At each joint of a robot arm the next link turns on a fixed post that stands on the link below, and vacuum passes up through it. 900 a year, three per robot; design for the worst joint, which bears 13.4 N m of tilting.

Take the post's foot as zero height. Below is a thin floor with holes for six M2.5 screws on a 19 mm circle and for two 2.5 mm pins, 5.2 mm to either side of the axis. A hose channel leaves at 210 degrees from the pins' line; a 2 mm tube is bonded in there, 1.9 mm up. Two angular contact bearings, 25 × 37 × 7, with a 2 mm spacer between them, stand on a shoulder at 3.5 mm. On top, a hub with an 8 mm bore clamps their inner rings, held by three M2.5 screws and a 2.5 mm pin on a 15 mm circle. Counted like the channel's angle, counterclockwise from above with one foot pin at 0 degrees, the hub's pin is at 0 and its screws at 60, 180 and 300; the floor's six screws are at every 60 from 0. Through the bore comes a 5.8 mm spool whose O-ring seals in 6 mm.

Tilting sets the foot. 13.4 N m on six screws on a 19 mm circle pulls the worst with 4 × 13.4/(6 × 0.019) = 470 N, or 140 MPa in an M2.5 thread. So the post can be held from beneath, and needs no wide flange.

It is turned from stainless 303, with a 28 mm foot and a ground 25 mm journal. The bearings end at 19.5 mm and the journal at 19.1, so the hub on top lands on the inner rings and not on the post. That clamps them. A short 8 mm spigot centres the hub.

The spool's bore is 6 mm and 10 mm deep; from there a 2.7 mm hole leads down to a cross hole for the tube. On the centreline, the cross hole would leave 0.3 mm to one pin's seat. I move it 0.6 mm away, which leaves 0.9 mm.

The screw threads from below and above nearly face each other, so they are kept short enough not to meet.

The part in FreeCAD (millimetres):

```python
"""Joint post."""

import math
import FreeCAD as App
import Part
from FreeCAD import Vector

FIT = 0.04  # play of a pilot, off the shaft
PRESS = 0.02
DRAW = 0.4
LEAD = 0.5  # lead-in chamfer
EDGE = 0.3  # broken edge
POST_PCD = 19
POST_DOWELS = [(5.2, 0), (-5.2, 0)]
POST_DOWEL_D = 2.5
THIN = (25, 37, 7)
THIN_ZS = (3.5, 12.5)
THIN_INNER = 28
THIN_TOP = THIN_ZS[1] + THIN[2]
POST_TOP, POST_SPIGOT, POST_SPIGOT_H, POST_TOP_PCD = THIN_TOP - DRAW, 8, 3, 15
LONG_PIN = (POST_DOWEL_D, 8)
SEAL_D = 6
SEAL_DEPTH = 10
AIR_D = 2.7
NIPPLE_D = 2
NIPPLE_Z = 1.9
NIPPLE_ANGLE = 210
NIPPLE_OFFSET = 0.6  # the cross hole lies so far off centre, away from the seat of the nearer foot pin
THREADS = {2.5: (0.45, 2.05)}
DRILL_POINT = 140
UP = Vector(0, 0, 1)
DOWN = Vector(0, 0, -1)


def polar(r, angle):
    return r * math.cos(math.radians(angle)), r * math.sin(math.radians(angle))


def ring_of(pcd, count, start=0):
    return [polar(pcd / 2, start + 360 * k / count) for k in range(count)]


def level(z, points):
    return [Vector(x, y, z) for x, y in points]


def chamfered(corners):
    """An outline from corners (diameter, z) or (diameter, z, chamfer), as (radius, z)."""
    points, outline = [Vector(c[0] / 2, c[1], 0) for c in corners], []
    for k, corner in enumerate(corners):
        if len(corner) > 2:
            for p in (points[k - 1], points[(k + 1) % len(points)]):
                outline.append(points[k] + (p - points[k]).normalize() * corner[2])
        else:
            outline.append(points[k])
    return [(p.x, p.y) for p in outline]


def revolved(outline):
    """Revolves a half section about z."""
    points = [Vector(r, 0, z) for r, z in outline]
    face = Part.Face(Part.makePolygon(points + points[:1]))
    return face.revolve(Vector(0, 0, 0), UP, 360)


def drilled(shape, at, way, d, depth, thread=0, tap_depth=0, mouth=0):
    top = (thread or d) / 2
    wall = [(mouth / 2, 0), (top, top - mouth / 2)] if mouth else [(top, 0)]
    if thread:
        wall += [(top, -tap_depth), (d / 2, -tap_depth)]
    wall.append((d / 2, -depth))
    point = d / 2 / math.tan(math.radians(DRILL_POINT / 2))
    drill = revolved([(0, 0), *wall, (0, -depth - point)])
    for p in at:
        place = App.Placement(p, App.Rotation(DOWN, way))
        shape = shape.cut(drill.transformed(place.toMatrix()))
    return shape


def tapped(shape, at, way, m, depth):
    pitch, core = THREADS[m]
    return drilled(shape, at, way, core, depth + 2 * pitch, thread=m, tap_depth=depth)


def reamed(shape, at, way, d, depth):
    return drilled(shape, at, way, d, depth, mouth=round(d + 2 * EDGE, 1))


PULLEY_DOWEL = ring_of(POST_TOP_PCD, 1)
POST_SCREWS, PULLEY_SCREWS = ring_of(POST_PCD, 6), ring_of(POST_TOP_PCD, 3, 60)

end, spigot, foot = POST_TOP + POST_SPIGOT_H, POST_SPIGOT - FIT, THIN_ZS[0]
part = revolved(chamfered([
    (0, 0), (THIN_INNER, 0, EDGE), (THIN_INNER, foot), (THIN[0], foot), (THIN[0], POST_TOP, LEAD),
    (spigot, POST_TOP), (spigot, end, EDGE), (SEAL_D, end, EDGE),
    (SEAL_D, end - SEAL_DEPTH), (0, end - SEAL_DEPTH)]))
part = drilled(part, [Vector(0, 0, end - SEAL_DEPTH)], DOWN, AIR_D, end - SEAL_DEPTH - NIPPLE_Z + 0.5)
nipple = App.Rotation(UP, NIPPLE_ANGLE).multVec(Vector(THIN_INNER / 2, NIPPLE_OFFSET, NIPPLE_Z))
part = drilled(part, [nipple], Vector(*polar(-1, NIPPLE_ANGLE), 0), NIPPLE_D + 0.05, THIN_INNER / 2)
part = tapped(part, level(0, POST_SCREWS), UP, 2.5, 7.5)
part = reamed(part, level(0, POST_DOWELS), UP, POST_DOWEL_D - PRESS, 5.5)
part = tapped(part, level(POST_TOP, PULLEY_SCREWS), DOWN, 2.5, 8.5)
part = reamed(part, level(POST_TOP, PULLEY_DOWEL), DOWN, LONG_PIN[0] - PRESS, 5)

result = part
Part.show(result)
```
